Design the tray of a keyboard drawer in a test desk; 40 are needed a year.

Datum: the rear face of the drawer's front panel, at mid-width, on the slides' centre line. Sizes in mm.

- The front panel is steel, 470 × 46 and centred on the datum. A pull in its middle, 96 × 28, reaches 15 behind it.
- Two ball slides run 438 apart, face to face. Each has M4 threads on the centre line, 48.8 and 228.8 behind the datum.
- The drawer comes out 250.
- It carries a keyboard of 300 × 120 × 18, and 100 N at most when someone leans on it.
- The closed case around it leaves 29 below the datum, 27 above and 365 behind.
- Nothing may slide off at the back or sides. Indoor use.

A shallow pan does this: a floor for the keyboard, two sides for the slides and a back that stops things falling into the case. I fold it from one 1.2 mm steel blank. At 40 a year a laser and a brake need no tooling.

It is 438 mm wide, so the sides lie straight against the slides, and 360 mm deep, which leaves 5 mm behind. The sides are 40 mm high and centred on the slides, 20 mm each way, so the tray keeps 9 mm below and 7 mm above. Each side has two 4.5 mm holes for the M4 screws.

The front stays open. A fourth flange there would run into the pull, which reaches 15 mm back; the front panel closes the tray instead and is welded to the edges of floor and sides. Steel to steel makes that simple, and the whole drawer is then powder-coated together.

CAD program (build123d, mm):

```python
"""Drawer tray. The origin is under the middle of the open front edge, 20 below the brief's datum."""

from build123d import *

THIN = 1.2
CLEAR = {3: 3.4, 4: 4.5, 5: 5.5, 6: 6.6, 8: 9}  # ISO 273, medium
TRAY_W = 438
TRAY_D = 360
TRAY_H = 40
SLIDE_Y = 10
SLIDE_SCREW_Y = (40, 220)
X, Y, Z = Vector(1, 0, 0), Vector(0, 1, 0), Vector(0, 0, 1)
UPWARD = (Align.CENTER, Align.MIN)
CUT = Mode.SUBTRACT
SIDES = (-1, 1)


def bend_section(plane, t):
    with BuildSketch(plane) as section:
        with Locations((-2 * t, 2 * t)):
            Circle(2 * t)
            Circle(t, mode=CUT)
            Rectangle(2 * t, 2 * t, align=(Align.MIN, Align.MAX), mode=Mode.INTERSECT)
    return section.sketch


def leg_section(plane, t, height):
    with BuildSketch(plane) as section:
        with Locations((0, 2 * t)):
            Rectangle(t, height - 2 * t, align=(Align.MAX, Align.MIN))
    return section.sketch


def flange(at, out, length, height, t, toward=-Z, closed=False):
    """A square bend and its leg. at: the middle of the outer corner, 2 t beyond the web's edge.
    closed: the leg runs on to meet its neighbours."""
    plane = Plane(at, x_dir=out, z_dir=out.cross(toward))
    extrude(bend_section(plane, t), length / 2, both=True)
    extrude(leg_section(plane, t, height), length / 2 + (t - 0.2) * closed, both=True)


width, depth = TRAY_W - 4 * THIN, TRAY_D - 2 * THIN
with BuildPart() as tray:
    with BuildSketch():
        Rectangle(width, depth, align=UPWARD)
    extrude(amount=THIN)
    flange((0, TRAY_D, 0), Y, width, TRAY_H, THIN, Z, closed=True)
    for side in SIDES:
        flange((side * TRAY_W / 2, depth / 2, 0), X * side, depth, TRAY_H, THIN, Z)
    with Locations([Plane((0, SLIDE_Y + y - THIN, TRAY_H / 2), z_dir=X) for y in SLIDE_SCREW_Y]):
        Hole(CLEAR[4] / 2)

result = tray.part
```
